A cast box on the elbow of a welding robot holds cable plugs that must be reached for service, and it needs a lid that keeps out spatter and conductive dust. Its flat rim measures 124 by 116 mm with 11 mm corners, round an opening of about 110 by 102 mm, and carries a 1.5 mm rubber sheet gasket; from the rim's centre, M4 threads lie at (−54, 50), (54, 50), (54, −50) and (−55, 0), because a cable clamp takes the fourth corner. The lower edge has a cable notch from x = −22 to 24, filled flush by a rubber bung that the lid must bridge, and 1,500 lids are needed a year.

The lid has to press a gasket evenly and come off with one hex key. A flat plate does that. I cut it by laser from 1.52 mm DC01 steel, which needs no press tool, and powder coat it.

The outline follows the rim, 124 by 116 mm with 11 mm corners, so no edge stands out to catch a cable. Four 4.5 mm holes match the threads, with at least 4.5 mm of metal between hole and edge. Steel suits the spatter, and it carries the clamping force across the 46 mm notch, where there is only rubber beneath.

The weak spot is the corner without a screw. The run along the rim from (−55, 0) to (54, −50) is about 160 mm, and there the gasket's pressure depends on the plate's stiffness alone. Sealing at that corner should be checked on the first boxes.

The model, in build123d:

```python
"""Junction cover. The rim's centre is at (-106, 150); the outer face is at Z = 0, and Z points into the box."""

from build123d import *

THIN = 1.52
CLEAR = {3: 3.4, 4: 4.5, 5: 5.5, 6: 6.6, 8: 9, 10: 11, 12: 13.5, 16: 16.5}
JUNCTION = (-106, 150)
JUNCTION_SIZE = (124, 116)
CUT = Mode.SUBTRACT


def oblong(u0, u1, v0, v1, radius=0):
    return [(u0, v0, radius), (u1, v0, radius), (u1, v1, radius), (u0, v1, radius)]


def centred(width, height, radius=0, at=(0, 0)):
    return oblong(at[0] - width / 2, at[0] + width / 2, at[1] - height / 2, at[1] + height / 2, radius)


JUNCTION_SCREWS = [(-160, 200), (-52, 200), (-52, 100), (-161, 150)]


def place(way, level=0, at=(0, 0)):
    """The plane at that level whose normal points the given way, such as "-Y"."""
    k = "XYZ".index(way[-1])
    normal = [(-1 if way[0] == "-" else 1) * (i == k) for i in range(3)]
    return Plane((*at[:k], level, *at[k:]), x_dir=(1, 0, 0) if k else (0, 1, 0), z_dir=normal)


def across(axis, level):
    return place("-Y" if axis[-1] == "Y" else axis[-1], level)


def outline(points, plane=Plane.XY):
    """A closed sketch through (u, v) or (u, v, corner radius)."""
    with BuildSketch(plane, mode=Mode.PRIVATE) as sketch:
        with BuildLine():
            Polyline([p[:2] for p in points], close=True)
        make_face()
        for u, v, radius in (p for p in points if len(p) > 2 and p[2]):
            fillet(sketch.vertices().sort_by_distance((u, v, 0))[0], radius)
    return sketch.sketch


def prism(axis, points, a, b, mode=Mode.ADD):
    return extrude(outline(points, across(axis, min(a, b))), abs(b - a), dir=place(axis[-1]).z_dir, mode=mode)


def rod(axis, d, a, b, at=((0, 0),), mode=Mode.ADD):
    with Locations(*[place(axis, (a + b) / 2, p) for p in at]):
        Cylinder(d / 2, abs(b - a), mode=mode)


def flat_piece(points, thickness, *holes):
    """A flat blank with holes given as (diameter, places)."""
    with BuildPart() as blank:
        prism("Z", points, 0, thickness)
        for d, at in holes:
            rod("Z", d, 0, thickness, at, CUT)
    return blank.part


JUNCTION_LID = centred(*JUNCTION_SIZE, 11, JUNCTION)

result = flat_piece(JUNCTION_LID, THIN, (CLEAR[4], JUNCTION_SCREWS))
```
